- Guides gas bubbles from a lake bed into a measuring chamber; always under water.
- Datum: underside of the rim, z = 0, on the axis.
- Mouth: 400 mm. A flat plastic ring is screwed under the rim. A lifebuoy with a 440 mm hole must pass over everything.
- Rim fixings, all M5 at radius 209: three stays at -90°, 30° and 150°; five chains from -54° every 72°.
- Top: a plastic neck with a 46 mm throat sits on a flat at z = 117.2 out to radius 27, then on a 34° cone. A slotted steel guard, 52 mm across and 1 mm thick, lies on the flat over the throat, in a recess of the neck. Four 2.9 mm screws enter the neck from inside the funnel at radius 34, at 45° and every 90°.
- At launch, 6.9 L of trapped air lifts with 68 N, taken by the stays and the neck.
- Yearly need: 50.

This is a round, thin shell with a smooth inside for bubbles to slide along, so I spin it from one stainless disc. There is no seam to catch gas, and 304 suits fresh water. At 0.5 mm it weighs about 0.7 kg, useful weight low on a floating body.

The wall keeps the neck's 34° slope all the way from mouth to top, with small bends of 2.4 mm inside radius at the neck and at the rim. The rim is flat and 434 mm across: it passes the lifebuoy's hole with 3 mm a side and leaves 5 mm of metal outside the M5 holes. The ring beneath stiffens this thin edge, and the three stays take at most 23 N each from the trapped air.

After spinning, the rim is trimmed and dressed. Its upper edge is broken by 0.2 mm for the hands; the lower one lies on the ring. All twelve screw holes are drilled in a jig.

The part in CadQuery (millimetres):

```python
"""Funnel."""

import math
import cadquery as cq

CLEAR = {3: 3.4, 4: 4.5, 5: 5.5, 6: 6.6}
BAYS = 5
PANEL_BEARINGS = [-54 + k * 360 / BAYS for k in range(BAYS)]
MOUTH_D, FUNNEL_OD, FUNNEL_T, FUNNEL_SLOPE, FUNNEL_FLAT_R, FUNNEL_BEND = 400, 434, 0.5, 34, 27, 2.4
FUNNEL_CHAMFER = 0.2  # on the upper edge of its rim; the lower one lies on the mouth ring
FUNNEL_H = (MOUTH_D / 2 - FUNNEL_FLAT_R) * math.tan(math.radians(FUNNEL_SLOPE))
FUNNEL_HOLES_R, STAY_BEARINGS = 209, (-90, 30, 150)
THROAT_D = 46
NECK_SCREW_R = 34


def polar(r, bearing, z=0):
    return (r * math.cos(math.radians(bearing)), r * math.sin(math.radians(bearing)), z)


def on_neck(bearing):
    """A screw's place on the neck's conical seat, z pointing down into the funnel."""
    slope = math.radians(FUNNEL_SLOPE)
    drop = (NECK_SCREW_R - NECK_SEAT_R) * math.tan(slope)
    return cq.Plane(
        origin=polar(NECK_SCREW_R, bearing, FUNNEL_H + FUNNEL_T - drop),
        xDir=polar(1, bearing + 90),
        normal=polar(-math.sin(slope), bearing, -math.cos(slope)),
    )


NECK_SEAT_R = FUNNEL_FLAT_R + FUNNEL_T * math.tan(math.radians(FUNNEL_SLOPE / 2))
NECK_BEARINGS = (45, 135, 225, 315)
FUNNEL_HOLES = [polar(FUNNEL_HOLES_R, bearing) for bearing in (*STAY_BEARINGS, *PANEL_BEARINGS)]


def corners(*points):
    nearest = [cq.selectors.NearestToPointSelector((x, y, 0)) for x, y in points]
    return nearest[0] + nearest[1]


shift = NECK_SEAT_R - FUNNEL_FLAT_R
neck_inside, mouth_inside = (FUNNEL_FLAT_R, FUNNEL_H), (MOUTH_D / 2, 0)
neck_outside, mouth_outside = (NECK_SEAT_R, FUNNEL_H + FUNNEL_T), (MOUTH_D / 2 + shift, FUNNEL_T)

# From the throat to the rim, in the XZ plane.
profile = (
    cq.Sketch()
    .polygon([
        (THROAT_D / 2, FUNNEL_H),
        neck_inside,
        mouth_inside,
        (FUNNEL_OD / 2, 0),
        (FUNNEL_OD / 2, FUNNEL_T - FUNNEL_CHAMFER),
        (FUNNEL_OD / 2 - FUNNEL_CHAMFER, FUNNEL_T),
        mouth_outside,
        neck_outside,
        (THROAT_D / 2, FUNNEL_H + FUNNEL_T),
        (THROAT_D / 2, FUNNEL_H),
    ])
    .vertices(corners(neck_inside, mouth_outside))
    .fillet(FUNNEL_BEND)
    .reset()
    .vertices(corners(mouth_inside, neck_outside))
    .fillet(FUNNEL_BEND + FUNNEL_T)
    .reset()
)
funnel = cq.Workplane("XZ").placeSketch(profile).revolve(360, (0, 0, 0), (0, 1, 0))

funnel = funnel.cut(
    cq.Workplane("XY").pushPoints(FUNNEL_HOLES).circle(CLEAR[5] / 2).extrude(2 * FUNNEL_T, both=True)
)
for bearing in NECK_BEARINGS:
    funnel = funnel.cut(
        cq.Workplane(on_neck(bearing)).circle(CLEAR[3] / 2).extrude(2 * FUNNEL_T, both=True)
    )

result = funnel
```
